Vegetables in a refrigerator, up to 8 kg, lie in a drawer that slides on two runners and lifts out for washing; users want to see what is in it, and 300,000 are needed a year. From the compartment's middle (x), the cabinet's front (y, backwards) and the runners' top (z), the runners' inner faces are at x = ±130 at y = 72 and close in by 1 degree each to the rear, their tops rise 1 degree to the rear, and the compartment's floor is 25 mm below their top. A wall stands behind at y = 319, a glass shelf leaves room up to z = 246, the shelf's side ribs leave x = ±226 above z = 226, the door's lowest bin reaches back to y = 89 between z = 32 and z = 112, and elsewhere nothing may come nearer the front than y = 75.

Users want to see the contents, so it is clear polystyrene, moulded with 2.5 mm walls in a two-plate tool and gated in the middle of the floor.

The tub is 436 x 200 mm and 243 mm deep, about 20 L. Its rim is 448 mm wide, which just passes between the shelf's ribs.

The middle of the floor sinks 19 mm between the runners. This well is 253 mm wide. With the drawer shut, it has nearly 3 mm of play on each side at its front and about 0.5 mm at its rear, so it guides the drawer and needs no rails. It also stiffens the floor: even a flat one would see only 80 N x 253 mm / 8 on 200 x 2.5² / 6 mm³, or 12 MPa.

The pull is part of the rim. It reaches 16 mm forward and turns down 12 mm, with about 19 mm behind it for the fingers. Walls have 1 degree of draft and the corners a 20 mm radius, which also makes washing easy.

The part in FreeCAD (millimetres):

```python
"""Crisper, drawn mouth down: z = 0 is the rim's top and z = 243 the floor that lies on the runners.

y points to the cabinet's front, from the tub's middle, which is at the brief's y = 210 with the drawer shut.
"""

import math

import FreeCAD as App
import Part
from FreeCAD import Vector

DRAFT = 1
RUNNER_X = 130
CRISPER = (436, 200, 243)
WELL = (2 * RUNNER_X - 7.2, 160, 19)
CRISPER_WALL = 2.5


def outline(a, b, corner, z=0):
    """Rectangle with round corners, centred on the z axis."""
    x, y = a / 2 - corner, b / 2 - corner
    centres = [(x, y), (-x, y), (-x, -y), (x, -y)]
    arcs = [
        Part.makeCircle(corner, Vector(cx, cy, z), Vector(0, 0, 1), 90 * i, 90 * i + 90)
        for i, (cx, cy) in enumerate(centres)
    ]
    edges = []
    for i, arc in enumerate(arcs):
        start = arcs[i - 1].Vertexes[-1].Point
        edges += [Part.makeLine(start, arc.Vertexes[0].Point), arc]
    return Part.Wire(edges)


def tub(a, b, depth, corner, edge, grow=0, draft=DRAFT):
    """Drafted block that stands on z = 0, with round corners and a round far edge."""
    a, b, corner, height = a + 2 * grow, b + 2 * grow, corner + grow, depth + grow
    inset = height * math.tan(math.radians(draft))
    far = outline(a - 2 * inset, b - 2 * inset, corner - inset, height)
    part = Part.makeLoft([outline(a, b, corner), far], True, True)
    if edge:
        far_edges = [e for e in part.Edges if all(v.Z > height - 0.01 for v in e.Vertexes)]
        part = part.makeFillet(edge + grow, far_edges)
    return part


def plate(a, b, thick, corner):
    return Part.Face(outline(a, b, corner)).extrude(Vector(0, 0, thick))


def body(grow):
    """The crisper's block; the floor's middle sinks between the runners."""
    well = tub(*WELL[:2], WELL[2] + 5, 10, 4, grow).translated(Vector(0, 0, CRISPER[2] - 5))
    return tub(*CRISPER, 20, 12, grow).fuse(well).removeSplitter()


pull_y = CRISPER[1] / 2 + 6

rim = plate(CRISPER[0] + 12, CRISPER[1] + 12, CRISPER_WALL, 26)
# pull
pull = plate(160, 32, CRISPER_WALL, 8).translated(Vector(0, pull_y, 0))
lip = tub(140, CRISPER_WALL, 12, 1, 0).translated(Vector(0, pull_y + 14.5, 0))

result = rim.fuse(pull).fuse(lip).fuse(body(0)).cut(body(-CRISPER_WALL)).removeSplitter()
Part.show(result)
```
